Between a robot's wrist reducer and whatever tool it carries sits this flange, whose lower face must follow ISO 9409-1-100-6-M8: six M8 on a 100 mm circle, a 63 mm recess and an 8 mm dowel at 50 mm radius. The reducer's output above is 105 mm across, with M8 threads at 22 mm radius (six, from 0° in steps of 60°) and 42 mm radius (at 60°, 120°, 240° and 300°), an 8 mm pin hole, 11 mm deep, at 40 mm radius on 0° and a grease outlet at 40 mm radius on 180°. It passes 410 N m at peak, carries 85 kg with 910 N of side force 330 mm below its face, must let the grease be drained and the axis's zero be found from outside, and is needed 60 times a year.

Everything is round about one axis, so I turn the flange from C45 bar and mill and drill the holes. Steel keeps the tool threads sound through many tool changes.

All ten reducer screws are used. At 16 kN each and a friction of 0.15 they hold 2,400 x (6 x 0.022 + 4 x 0.042) = 720 N m, 1.75 times the peak. A 3 mm lip round the 105 mm output centres the flange, and a diamond pin, with a 6 mm shank in the flange and an 8 mm head in the reducer, keeps its zero.

The body is 125 mm across and 45 mm high. Screw heads sink 29 mm from the tool face, which leaves 16 mm under them and keeps the face clear.

The height also leaves room for a drain: a plugged M8 port in the rim, 33 mm above the tool face and over the tool threads, meets a 5 mm hole from the grease outlet. At the same height a 6 mm reamed hole takes the setting pin.

The model, in build123d:

```python
"""Tool flange."""

import math
from collections import namedtuple
from functools import cache
from build123d import *

UP, DOWN = (0, 0, 1), (0, 0, -1)
PIPE_THREAD = 16.662  # G 3/8
PITCH = {3: 0.5, 4: 0.7, 5: 0.8, 6: 1, 8: 1.25, 10: 1.5, 12: 1.75, 16: 2, 20: 2.5, PIPE_THREAD: 1.337}
CLEARANCE = {3: 3.4, 4: 4.5, 5: 5.5, 6: 6.6, 8: 9, 10: 11, 12: 13.5, 16: 17.5, 20: 22}
COUNTERBORE = {5: 10, 6: 11, 8: 15, 10: 18, 12: 20, 16: 26}
LEAD = 0.5  # lead-in chamfer
Diamond = namedtuple("Diamond", "d head shank depth")
FLANGE_DIAMOND = Diamond(8, 10, 6, 9)


def polar(r, angle, at=(0, 0)):
    return (at[0] + r * math.cos(math.radians(angle)), at[1] + r * math.sin(math.radians(angle)))


def ring(across, count, start=0, at=(0, 0)):
    return [polar(across / 2, start + 360 * k / count, at) for k in range(count)]


def level(points, z):
    return [(x, y, z) for x, y in points]


Reducer = namedtuple("Reducer", "outside body seat flange length output circle screws screw hub")
WAIST_GEAR = Reducer(390, 330, 8, 35, 98, 280, 364, 16, 12, 100)
SHOULDER_GEAR = Reducer(325, 284, 65, 30, 125, 245, 304, 16, 12, 70)
ELBOW_GEAR = Reducer(280, 240, 54, 25, 104, 216, 260, 12, 12, 70)
WRIST_GEAR = Reducer(145, 123, 30, 20, 65, 105, 134, 12, 6, 35)
SHOULDER_PLACES = ring(200, 18, 10)
WRIST_OUTPUT = ring(44, 6) + [polar(42, a) for a in (60, 120, 240, 300)]
WRIST_DOWELS = [polar(40, a) for a in (0, 150)]
DRAINS = {WAIST_GEAR: (70, 0), SHOULDER_GEAR: SHOULDER_PLACES[9], ELBOW_GEAR: polar(99, 240), WRIST_GEAR: (-40, 0)}
FLANGE_SIZE, FLANGE_HEIGHT, FLANGE_LIP, FLANGE_RECESS = 125, 45, 3, 63  # tool face to ISO 9409-1-100-6-M8
FLANGE_SCREWS, FLANGE_DOWEL = ring(100, 6, 30), (50, 0)
FLANGE_SETTING, FLANGE_PORT_Z = 6, 33  # a fork with two such pins finds the flange's zero: one enters the wrist's housing above, the other the flange's rim
Holes = namedtuple("Holes", "name kind d depth places way lead angle fine", defaults=(DOWN, 0, 45, None))


def tapped(name, size, depth, places, way=DOWN, fine=None):
    """Coarse threads, unless a fine pitch is given."""
    return Holes(name, "tap", size, depth, places, way, fine=fine)


def drilled(name, d, depth, places, way=DOWN):
    return Holes(name, "drill", d, depth, places, way)


def reamed(name, d, depth, places, way=DOWN):
    return Holes(name, "ream", d, depth, places, way)


def grease_port(name, depth, places, way=DOWN):
    return [tapped(name, 8, 10, places, way), drilled(name, 5, depth, places, way)]


def lead_length(width, angle):
    return round(width / math.tan(math.radians(angle)), 3)


def counterbored(name, size, depth, places, way=DOWN):
    return Holes(name, "counterbore", COUNTERBORE[size], depth, places, way)


def pilot(holes):
    """Diameter and full depth of the drill that opens a hole."""
    if holes.kind == "tap":
        pitch = holes.fine or PITCH[holes.d]
        return round(holes.d - pitch + 0.01, 1), holes.depth + 2.5 * pitch
    return (holes.d - 0.2 if holes.d <= 13 else holes.d - 0.5, holes.depth + 0.5) if holes.kind == "ream" else (holes.d, holes.depth)


def turned(profile):
    with BuildPart() as part:
        with BuildSketch(Plane.XZ):
            Polygon(*[p for p, q in zip(profile, profile[1:] + profile[:1]) if math.dist(p, q) > 1e-6], align=None)
        revolve(axis=Axis.Z)
    return part.part


def cut(table):
    """Cuts a table of holes from the part in hand."""
    for holes in table:
        r, (d, depth) = holes.d / 2, pilot(holes)
        full = depth if holes.kind == "ream" else holes.depth
        point = 0 if holes.kind in ("bore", "counterbore") else d / 2 / math.tan(math.radians(59))
        tool = turned([(0, -0.2), (r + holes.lead, -0.2), *([(r + holes.lead, 0), (r, lead_length(holes.lead, holes.angle))] if holes.lead else []),
                       (r, full), (d / 2, full), (d / 2, depth), (0, depth + point)])
        add([Plane(place, z_dir=holes.way) * tool for place in holes.places], mode=Mode.SUBTRACT)


def eased(profile, smallest, size=LEAD):
    """The profile, given counter-clockwise, with its outer corners chamfered from the smallest diameter up."""
    points = []
    for a, b, c in zip(profile[-1:] + profile[:-1], profile, profile[1:] + profile[:1]):
        u, v = (Vector(*b) - Vector(*a)), (Vector(*c) - Vector(*b))
        if 2 * b[0] >= smallest and u.normalized().cross(v.normalized()).Z > 0.9 and min(u.length, v.length) > 2.5 * size:
            points += [tuple(Vector(*b) - u.normalized() * size)[:2], tuple(Vector(*b) + v.normalized() * size)[:2]]
        else:
            points.append(b)
    return points


def steps(outside, inside=None, smallest=1):
    """A stepped profile from (diameter, z0, z1) of each length outside and inside, all from the low end up."""
    out = [(d / 2, z) for d, *ends in outside for z in sorted(set(ends))]
    bore = [(d / 2, z) for d, *ends in inside or [(0, outside[0][1], outside[-1][2])] for z in sorted(set(ends))]
    return eased(out + bore[::-1], smallest)


def round_piece(profile, holes=()):
    with BuildPart() as piece:
        with BuildSketch(Plane.XZ):
            Polygon(*profile, align=None)
        revolve(axis=Axis.Z)
        cut(holes)
    return piece.part


FLANGE_FLOOR, FLANGE_SEAT = 8, FLANGE_HEIGHT - 16
FLANGE_PROFILE = steps([(FLANGE_SIZE, 0, FLANGE_HEIGHT + FLANGE_LIP)],
                       [(FLANGE_RECESS, 0, FLANGE_FLOOR), (0, FLANGE_FLOOR, FLANGE_HEIGHT), (WRIST_GEAR.output, FLANGE_HEIGHT, FLANGE_HEIGHT + FLANGE_LIP)])
FLANGE_HOLES = [counterbored("reducer screws", 8, FLANGE_SEAT, level(WRIST_OUTPUT, 0), UP),
                drilled("reducer screws", CLEARANCE[8], FLANGE_HEIGHT - FLANGE_SEAT + 1, level(WRIST_OUTPUT, FLANGE_SEAT), UP),
                tapped("tool screws", 8, 17, level(FLANGE_SCREWS, 0), UP), reamed("tool dowel", 8, 10, [(*FLANGE_DOWEL, 0)], UP)]
FLANGE_PORTS = [*grease_port("drain", FLANGE_SIZE / 2 + DRAINS[WRIST_GEAR][0] + 2, [(-FLANGE_SIZE / 2, 0, FLANGE_PORT_Z)], (1, 0, 0)),
                drilled("drain", 5, FLANGE_HEIGHT - FLANGE_PORT_Z, [(*DRAINS[WRIST_GEAR], FLANGE_HEIGHT)]),
                reamed("setting hole", FLANGE_SETTING, 10, [(0, -FLANGE_SIZE / 2, FLANGE_PORT_Z)], (0, 1, 0))]
FLANGE_DOWEL_HOLES = [reamed("reducer dowel", FLANGE_DIAMOND.shank, FLANGE_DIAMOND.depth + 1, [(*WRIST_DOWELS[0], FLANGE_HEIGHT)])]


@cache
def make_tool_flange():
    return round_piece(FLANGE_PROFILE, FLANGE_HOLES + FLANGE_PORTS + FLANGE_DOWEL_HOLES)


result = make_tool_flange()
```
